A stone clamp needs one central guide, 150 a year, for two 70 mm square steel beams that slide in from opposite ends. Each beam has a 6 mm plate on one side, and the plate passes the other beam. All distances are from the guide's middle. Each beam moves ±120 mm, and at its innermost a housing on it stands 330 mm out. Two 18 mm hose connections leave each beam sideways on the guide's axis, at 141 and 175 mm in mid position, on opposite sides for the two beams. Play is taken up by screws held in plates outside: M8 from both sides at 254 and 304 mm, 23 mm above the axis, and M10 from above at 254 and 308 mm over the plate and at 280 mm over the beam. Side forces tip each beam with 1.06 kN m, outdoors in sand and rain.

The inside must take a beam and two plates, 70 + 6 + 6 = 82 mm, with running gaps. A 100 × 80 × 4 tube in S355 gives 92 × 72 mm. It is sawn 640 mm long, so its mouths lie 10 mm inside the housings' innermost position.

The hose connections sweep from 21 to 295 mm. Each pair gets one milled slot 22 mm wide, 2 mm clear of the connections on either side, in one wall per half. The slots lie at mid height, where vertical bending hardly stresses the wall: 1.06 kN m on 33 cm³ is 32 N/mm².

The adjusting screws only pass through, because a 4 mm wall is too thin for their threads. They get 9 mm holes in the sides and 11 mm holes in the top, drilled in a jig. The side holes stay 7.5 mm clear of the slots.

The model, in CadQuery:

```python
"""Cross tube. Guides both side beams; their hose fittings travel in its slots."""

import cadquery as cq

CLEAR = {6: 6.6, 8: 9, 10: 11, 12: 13, 16: 17}
CROSS, CROSS_WALL, CROSS_Y, CROSS_Z = 80, 4, 320, 302
CROSS_W = 100  # room for a side beam and both beams' plates
PORT_SLOT = 22
GIB_YS = [254, 304]
GIB_Z = 325
TOP_GIBS = [(-39, 254), (-39, 308), (24, 280)]  # two bear on the beam's plate, one on the beam
SIDE_TRAVEL = 120
SIDE_PORTS = [141, 175]
PAIR = (1, -1)


def rounded_bar(width, height, radius):
    return cq.Workplane("XY").box(width, 2 * CROSS_Y, height).edges("|Y").fillet(radius)


SLOT_FROM, SLOT_TO = SIDE_PORTS[0] - SIDE_TRAVEL, SIDE_PORTS[1] + SIDE_TRAVEL

part = rounded_bar(CROSS_W, CROSS, 2 * CROSS_WALL).cut(
    rounded_bar(CROSS_W - 2 * CROSS_WALL, CROSS - 2 * CROSS_WALL, CROSS_WALL)
)

for s in PAIR:
    slot = (
        cq.Workplane("YZ")
        .center(s * (SLOT_FROM + SLOT_TO) / 2, 0)
        .slot2D(SLOT_TO - SLOT_FROM + PORT_SLOT, PORT_SLOT)
        .extrude(-s * CROSS_W)
    )
    part = part.cut(slot)

side_holes = (
    cq.Workplane("YZ")
    .pushPoints([(s * y, GIB_Z - CROSS_Z) for s in PAIR for y in GIB_YS])
    .circle(CLEAR[8] / 2)
    .extrude(CROSS_W / 2, both=True)
)
top_holes = (
    cq.Workplane("XY", origin=(0, 0, CROSS / 2))
    .pushPoints([(s * x, s * y) for s in PAIR for x, y in TOP_GIBS])
    .circle(CLEAR[10] / 2)
    .extrude(-2 * CROSS_WALL)
)

result = part.cut(side_holes).cut(top_holes)
```
